Each large joint of a scanning arm has a plastic cap over its electronics. Something must keep dust and splashes out between the cap and the housing, and fitters take the cap off for repairs.

- The housing's end is cut at 17° across a barrel 118 mm outside and 110 mm inside. Its land is therefore an oval ring, 123.4 x 118 mm outside and 115 x 110 mm inside.
- The cap's rim lies opposite. Screwed posts stop it 1.7 mm from the land, whatever the seal does.
- The seal must stay with the cap when that comes off, and must not hang into the bore, where wires and boards are lifted out.
- Sealing aim: IP54, in a shop with oil mist.
- 900 a year.

The gap is fixed at 1.7 mm by the posts, so the seal has to be soft and thicker than that. I take 2.5 mm foam: closing the cap squeezes it by 0.8 mm, about a third, without loading the plastic much. It must be a soft closed-cell foam of nitrile rubber: open cells would soak up water, and EPDM swells in oil.

The outline follows the slanted land. A round ring with a 111 mm bore would hang 2 mm into the opening at each end of the long axis. The oval is 123 x 117.6 mm outside and 116.1 x 111 mm inside. It stays 0.2 mm within the land's outer edge and 0.5 mm clear of the bore along the short axis.

A flat ring of one thickness is a job for a cutting die. The sheet is self-adhesive, so the gasket sticks to the cap and comes away with it.

CAD program (CadQuery, mm):

```python
"""Large gasket."""

import math
import cadquery as cq

GASKET_T = 2.5

r = 59
slant = 17

stretch = 1 / math.cos(math.radians(slant))
seal = (
    cq.Workplane("XY")
    .ellipse((r - 0.2) * stretch, r - 0.2)
    .ellipse((r - 3.5) * stretch, r - 3.5)
    .extrude(GASKET_T)
)

result = seal
```
